Pressing this part frees the lid of a pancake press. Datum: the latch's pivot axis, y rearward, z up, in mm.

It slides vertically in a collar whose opening is 23.1×9.1, R3.3, at its lower end, centred at y 4.5, and narrows upward by 0.6° a side. The collar's rim lies 2 above the lid's face, which slopes up rearward at 32° through y -5.4, z 13. Below the collar the frame is 25.7 wide inside and has a stop face at z 13.5 that must limit the upward travel.

The latch has two arms, 4.5 wide, at x ±6.5. Their tops are at z 2.6 and run back to y 10. A spring holds them up. They must be pushed to turn the latch by about 16°, for which the finger should need no more than 15 N; the latch resists with 47 N·mm at first and about 75 at the end.

Fingers may be wet or greasy. We make 60,000 a year.

The lever sets the feel. Pressing the arms 7.75 mm behind the pivot takes 47/7.75 = 6 N at first and about 10 N at the end, over a stroke of 2.2 mm. Closer to the pivot the force would rise; farther back the stroke would.

The cap is 22.5×8.5 mm with 0.3 mm of play a side, and tapers like the opening. Its top follows the lid's slope and stands 4 mm above the collar, so 1.8 mm is still proud when it is fully pressed.

Two ears at the sides catch under the collar and keep the button in. Two legs reach down to the arms, with rounded tips because the arms tilt as they turn.

It is injection-moulded in PA6-GF30, stiff enough for the slender legs. The cap is hollow with 2 mm walls, which avoids sink marks, and the gate sits on a hidden ear.

The part in FreeCAD (millimetres):

```python
"""Button."""

import math

import FreeCAD as App
import Part
from FreeCAD import Vector

LID_PLAN = (145.5, -88, 84.5, 72, 64)
CREASE_Z = 76
SLOPE = 32
PIVOT_Y = -83
PIVOT_Z = 63
HUB_R = 2.6
HUB_L = 25.2
BUTTON_Y = 4.5
BUTTON_L = 22.5
BUTTON_W = 8.5
BUTTON_R = 3
BUTTON_H = 6
EAR_Z = (12.2, 13.5)
ARM_X = 6.5
ARM_W = 4


def button_plan(z, offset=0):
    x = BUTTON_L / 2 - BUTTON_R
    y = BUTTON_W / 2 - BUTTON_R
    centres = [(x, y), (-x, y), (-x, -y), (x, -y)]
    arcs = [
        Part.makeCircle(
            BUTTON_R + offset,
            Vector(cx, BUTTON_Y + cy, z),
            Vector(0, 0, 1),
            90 * i,
            90 * (i + 1),
        )
        for i, (cx, cy) in enumerate(centres)
    ]
    edges = []
    for i, arc in enumerate(arcs):
        following = arcs[(i + 1) % 4]
        start = arc.valueAt(arc.LastParameter)
        end = following.valueAt(following.FirstParameter)
        edges += [arc, Part.makeLine(start, end)]
    return Part.Wire(edges)


def tapered_button(height, taper, offset=0):
    inset = height * math.tan(math.radians(taper))
    bottom = button_plan(EAR_Z[0], offset)
    top = button_plan(EAR_Z[0] + height, offset - inset)
    return Part.makeLoft([bottom, top], True, True)


def over_bevel(height):
    """All the space from so high above the lid's bevel, in the latch's frame."""
    space = Part.makeBox(100, 100, 50, Vector(-50, -50, 0))
    space = space.rotated(Vector(0, 0, 0), Vector(1, 0, 0), SLOPE)  # the lid's slope under the grip
    return space.translated(
        Vector(0, LID_PLAN[1] - 0.4 - PIVOT_Y, CREASE_Z + height - PIVOT_Z)
    )


def leg_plan(x, z, inset=0):
    y = BUTTON_Y + BUTTON_W / 2 - 1
    dx = (ARM_W - 0.5) / 2 - inset
    dy = 1 - inset
    return Part.makePolygon([
        Vector(x - dx, y - dy, z),
        Vector(x + dx, y - dy, z),
        Vector(x + dx, y + dy, z),
        Vector(x - dx, y + dy, z),
        Vector(x - dx, y - dy, z),
    ])


def make_leg(x):
    inset = (EAR_Z[0] - HUB_R) * math.tan(math.radians(0.6))
    leg = Part.makeLoft([leg_plan(x, HUB_R, inset), leg_plan(x, EAR_Z[0])], True, True)
    edges = []
    for edge in leg.Edges:
        a, b = [v.Point for v in edge.Vertexes]
        at_bottom = abs(a.z - HUB_R) < 1e-4 and abs(b.z - HUB_R) < 1e-4
        if at_bottom and abs(a.y - b.y) < 1e-4:
            edges.append(edge)
    return leg.makeFillet(0.85, edges)


body = tapered_button(22, 0.6).cut(over_bevel(BUTTON_H))
top_face = max(body.Faces, key=lambda face: face.CenterOfMass.z)
body = body.makeFillet(1.2, top_face.Edges)

# ears that stop under the collar
ears = Part.makeBox(
    HUB_L - 0.2,
    4,
    EAR_Z[1] - EAR_Z[0],
    Vector(-(HUB_L - 0.2) / 2, BUTTON_Y - 2, EAR_Z[0]),
)

cavity = tapered_button(22, 1, -2).cut(over_bevel(BUTTON_H - 2.4))

# two legs that press the latch's arms
legs = [make_leg(side * ARM_X) for side in (-1, 1)]

result = body.fuse(ears).cut(cavity).multiFuse(legs).removeSplitter()
Part.show(result)
```
